Design a double gear that turns at about 5,750 rpm on a fixed 1.5 mm steel pin in a greased servo gearbox. Heights are from the seat it stands on. On one side, 9.45 mm away, a brass pinion (15 teeth, module 0.3, 20°, shift +0.3) reaches up to 1.2 mm and drives it at 3.2:1; on that same axis it drives a 50-tooth wheel (module 0.3, 25°, shift −0.15) lying from 1.4 to 2.6 mm, at 3.85:1. Another gear, 6.2 mm across the tips, runs on top of it on the same pin and has to clear that 50-tooth wheel. At stall it passes on 0.023 N m. Yearly need: 30,000. We can't ream under 2 mm.

Both neighbours share one axis, so the two tooth sets are stacked: a 48-tooth wheel 1.0 mm wide at the bottom, which ends 0.4 mm below the 50-tooth wheel, and a 13-tooth pinion above it.

Acetal runs on steel with little grease and moulds both sets in one shot. They lie in the same mould half as the bore, so they stay concentric.

The pinion carries 23 N mm / 1.95 mm = 11.8 N at stall, which brings its roots to about the yield of cold acetal. Its 25° teeth have broad roots and, with 13 teeth, no undercut.

Above the pinion, a plain collar 3.2 mm across ends at 3.1 mm. The next gear rides on it, 0.5 mm clear of the 50-tooth wheel, and rubs only on a small radius.

The bore is moulded at 1.53 mm, as no reamer is small enough, with a lead-in at the bottom. The wheel's web has a shallow recess on top.

The part in CadQuery (millimetres):

```python
"""First gear."""

from math import acos, cos, pi, radians, sin, tan
import cadquery as cq

EDGE_R = 0.2
WHEEL_1 = (0.3, 48, -0.3, 20)
PINION_1 = (0.3, 13, 0.15, 25)
DEDENDUM = {20: 1.25, 25: 1.2}  # in modules, by pressure angle
THINNING = 0.015  # each tooth is so much thinner; with the play of the bores, the output has 0.9 degrees of backlash


def tip_r(gear):
    return gear[0] * (gear[1] / 2 + 1 + gear[2])


GEAR_BORE, PIN_BOSS_D = 1.53, 3.2
WHEEL_1_T = 1.0
PINION_1_H = 2.7
GEAR_1_H = 3.1
WEB_D, WEB_SINK = 11.6, 0.15


def polar(r, angle):
    return r * cos(angle), r * sin(angle)


def gear_outline(gear):
    """Involute teeth with round roots; the first tooth points along +x."""
    module, teeth, shift, angle = gear
    alpha, pitch_r = radians(angle), module * teeth / 2
    base_r, root_r = pitch_r * cos(alpha), pitch_r + module * (shift - DEDENDUM[angle])
    foot_r = max(base_r, root_r + 0.3 * module)
    at_base = (module * (pi / 2 + 2 * shift * tan(alpha)) - THINNING) / (2 * pitch_r) + tan(alpha) - alpha
    radii = [foot_r + (tip_r(gear) - foot_r) * (k / 4) ** 1.5 for k in range(5)]
    flank = [(r, at_base - tan(acos(base_r / r)) + acos(base_r / r)) for r in radii]
    pitch = 2 * pi / teeth
    outline = cq.Workplane("XY").moveTo(*polar(foot_r, -flank[0][1]))
    for k in range(teeth):
        rising = [polar(r, k * pitch - half) for r, half in flank]
        falling = [polar(r, k * pitch + half) for r, half in reversed(flank)]
        next_foot = polar(foot_r, (k + 1) * pitch - flank[0][1])
        outline = (
            outline.spline(rising[1:], includeCurrent=True)
            .lineTo(*falling[0])
            .spline(falling[1:], includeCurrent=True)
            .threePointArc(polar(root_r, (k + 0.5) * pitch), next_foot)
        )
    return outline.close()


def turned(points):
    """A round body about the z axis, from its (radius, z) profile."""
    return cq.Workplane("XZ").polyline(points).close().revolve(360, (0, 0), (0, 1))


web = turned([
    (0, WHEEL_1_T - WEB_SINK),
    (WEB_D / 2, WHEEL_1_T - WEB_SINK),
    (WEB_D / 2 + WEB_SINK, WHEEL_1_T),
    (0, WHEEL_1_T),
])
# the collar that the next gear on the pin runs on
collar = cq.Workplane("XY", origin=(0, 0, PINION_1_H)).circle(PIN_BOSS_D / 2).extrude(GEAR_1_H - PINION_1_H)
bore = turned([
    (0, 0),
    (GEAR_BORE / 2 + EDGE_R, 0),
    (GEAR_BORE / 2, EDGE_R),
    (GEAR_BORE / 2, GEAR_1_H),
    (0, GEAR_1_H),
])

result = (
    gear_outline(WHEEL_1)
    .extrude(WHEEL_1_T)
    .cut(web)
    .union(gear_outline(PINION_1).extrude(PINION_1_H))
    .union(collar)
    .cut(bore)
)
```
